This cross frame stands against the front of the tube that joins an unmanned aircraft's wings, and ties it to the body. Datum: centre line and chord plane.

Behind it lies the tube, 60 square, its centre 15 up, running the full width. At each end is a 9 mm rib with its inner face at 651. Keels 6 mm thick cross at ±273; they may be notched from above. The shells' inner faces lie about 115 up and 116 down at the centre, and 103 up and 37 down at the ribs, following the body's loft. Within ±322 the top is made of hatches, on a ledge 3 thick whose underside lies about 111 up; the frame must pass under it. A seam strip, 40 wide and 3 thick, runs along the bottom centre. Two M8 engine-mount bolts pass at ±70, 10 up. Cable bundles up to 30 across pass at ±320, 68 up, and a 7 mm hose and a 4 mm cable near the centre, 68 up.

Tank stops at ±88, reaching from 68 down to 82 up, press on the front face with 4.0 kN in all at launch. Yearly need: 20.

The frame has to follow the shells, let everything through and still tie tube, keels and ribs together. Laser-cut 6 mm plywood does this in one flat piece, and slots locate it without a jig. It is varnished, with the bond faces left bare.

Each keel slot is 6.2 wide and comes up from below to 30 mm under the chord plane. The frame drops over the notched keels, and the slots stop 15 mm below the tube. At each end a tenon as high as the tube, 60 mm, passes through the rib, so frame and tube can share one opening there.

The tank's push is centred 7 mm up, where the tube backs the thin sheet over 60 mm near the middle of each pressed strip. Cables and the hose get 34 mm holes at ±320 and the centre; there are two more at ±150. The engine bolts have 9 mm holes, and a 41 mm notch clears the seam strip.

CAD program (CadQuery, mm):

```python
"""Front spar frame, drawn flat: x from the centre line, y up from the chord plane, z forward from the middle of its thickness.

The mould line is in the aircraft's coordinates instead: y aft from the nose, z up from the chord plane.
"""

import math
import cadquery as cq

STATION = 100  # the rows below hold one value for each station out from the centre line, and run on straight
LEAD = [-20, 8, 103, 260, 486, 648, 745, 809, 855, 893, 928, 963]
TRAIL = [1842, 1842, 1842, 1842, 1842, 1842, 1840, 1834, 1827, 1820, 1812, 1804]
BELLY = [10.2, 10, 9.4, 8.2, 6.6, 5.3, 4.6, 4.5, 4.5, 4.5, 4.5, 4.5]  # per cent of the chord
ENGINE_BULGE = [64, 58, 22, 0, 0, 0, 0, 0, 0, 0, 0, 0]
CROWN = 10.5  # per cent of the chord
FOIL = {1: (2.05, 0.7, 1.8, 5.4), -1: (1.6, 0.55, 2.6, 3.7)}  # above, below: aft slope, straight from, nose fullness, hollow
TIP_X, TIP_ROUND, TIP_LEAD, TIP_TRAIL = 2083, 150, 120, 90
SINK = 1.5  # the mould line starts past the parting, which gives the rims their draft
BODY_INSIDE = -1
BOND = 0.14
LAND_TOP = BODY_INSIDE - BOND
LAND_INSIDE = LAND_TOP - 3
ROOT_X = 660
REAR_HATCH_X = 322
LAND_LAP = 14
PLY = 6
THICK_PLY = 9
SLOT_PLAY = 0.2
BELLY_STRIP = 40
SPAR_Y, SPAR_Z = 1330, 15
CARRY = 60
FRONT_FRAME_Y = SPAR_Y - (CARRY + PLY) / 2
KEEL_X, KEEL_LAP = 273, -30
LOOM_X = 320
LOOM_Z = 68
ENGINE_Z = -20
MOUNT_BOLTS = (140, 60)


def cos(angle):
    return math.cos(math.radians(angle))


def faired(row, x):
    """A fair curve that follows a row of station values, without quite meeting them."""
    k, t = divmod(abs(x) / STATION, 1)
    a, b, c, d = (row[abs(i)] if i < len(row) else row[-1] + (row[-1] - row[-2]) * (i - len(row) + 1) for i in range(int(k) - 1, int(k) + 3))
    return (a * (1 - t) ** 3 + b * (3 * t**3 - 6 * t * t + 4) + c * (-3 * t**3 + 3 * t * t + 3 * t + 1) + d * t**3) / 6


def foil(u, side, full):
    """The aerofoil, of height 1; it sinks away as a tip rounds off."""
    slope, straight, nose, hollow = FOIL[side]
    return full * (slope * (1 - u) - max(1 - u / straight, 0) ** 3 * (slope - nose * u**0.5 + hollow * u)) - (1 - full) * u * (1 - u)


def fullness(span, tip, length):
    return math.sqrt(1 - (max(span - tip + length, 0) / length) ** 2)


def wing_line(x, u, side):
    """The mould line of body and wing at x and at the share u of the chord: (y, height from the chord plane)."""
    full = fullness(abs(x), TIP_X, TIP_ROUND)
    lead, trail = faired(LEAD, x) + TIP_LEAD * (1 - full), faired(TRAIL, x) - TIP_TRAIL * (1 - full)
    depth = (trail - lead) * (CROWN if side > 0 else faired(BELLY, x)) / 100
    return lead + (trail - lead) * u, depth * foil(u, side, full) + (side < 0) * faired(ENGINE_BULGE, x) * u * u - SINK


def share(x, y):
    lead, trail = wing_line(x, 0, 1)[0], wing_line(x, 1, 1)[0]
    return max((y - lead) / (trail - lead), 1e-5)


def height(x, y, side, out):
    """z of the surface that stands out from the mould line, over a point of the plan."""
    u = share(x, y)
    (y0, z0), (ya, za), (yb, zb) = wing_line(x, u, side), wing_line(x + 1e-3, u, side), wing_line(x, u + 1e-6, side)
    n = cq.Vector(1, (ya - y0) * 1e3, (za - z0) * 1e3).cross(cq.Vector(0, (yb - y0) * 1e6, (zb - z0) * 1e6)).normalized()
    return side * (z0 + out / n.z)


def web(y, runs, thick, inside=BODY_INSIDE):
    """The outline of an upright plate that fits between the skins; runs: (from, to, the surface that its top edge meets)."""

    def edge(a, b, side, out):
        points = []
        for k in range(25):
            s = a + (b - a) * (1 - cos(180 * k / 24)) / 2
            points.append((s, side * min(side * height(s, v, side, out - BOND) for v in (y - thick / 2, y + thick / 2))))
        return points

    low = edge(runs[0][0], runs[-1][1], -1, inside)
    outline = cq.Workplane("XY").moveTo(*low[0])
    for a, b, top in runs:
        high = edge(a, b, 1, top)
        outline = outline.lineTo(*high[0]).spline(high[1:], includeCurrent=True)
    return outline.lineTo(*low[-1]).spline(low[-2::-1], includeCurrent=True).close()


SLOT = PLY + SLOT_PLAY
RIB_FACE = ROOT_X - BOND - THICK_PLY

y = FRONT_FRAME_Y
land_x = REAR_HATCH_X + LAND_LAP + 2
runs = [(-RIB_FACE, -land_x, BODY_INSIDE), (-land_x, land_x, LAND_INSIDE), (land_x, RIB_FACE, BODY_INSIDE)]

tenon_x = RIB_FACE + THICK_PLY / 2 - 1
tenons = cq.Workplane("XY").pushPoints([(-tenon_x, SPAR_Z), (tenon_x, SPAR_Z)]).box(THICK_PLY + 2, CARRY, PLY)

seam_top = height(BELLY_STRIP / 2, y + PLY / 2, -1, LAND_INSIDE - BOND)
bolt_x, bolt_z = MOUNT_BOLTS[0] / 2, ENGINE_Z + MOUNT_BOLTS[1] / 2

cuts = (
    cq.Workplane("XY", origin=(0, 0, -PLY))
    # keel slots
    .pushPoints([(x, (KEEL_LAP - 300) / 2) for x in (-KEEL_X, KEEL_X)])
    .rect(SLOT, KEEL_LAP + 300)
    .extrude(2 * PLY)
    # ways for the loom
    .pushPoints([(x, LOOM_Z) for x in (-LOOM_X, -150, 0, 150, LOOM_X)])
    .circle(34 / 2)
    .extrude(2 * PLY)
    # belly seam
    .pushPoints([(0, (seam_top - 300) / 2)])
    .rect(BELLY_STRIP + 1, seam_top + 300)
    .extrude(2 * PLY)
    # upper engine mount bolts
    .pushPoints([(-bolt_x, bolt_z), (bolt_x, bolt_z)])
    .circle(9 / 2)
    .extrude(2 * PLY)
)

result = web(y, runs, PLY).extrude(PLY / 2, both=True).union(tenons).cut(cuts)
```
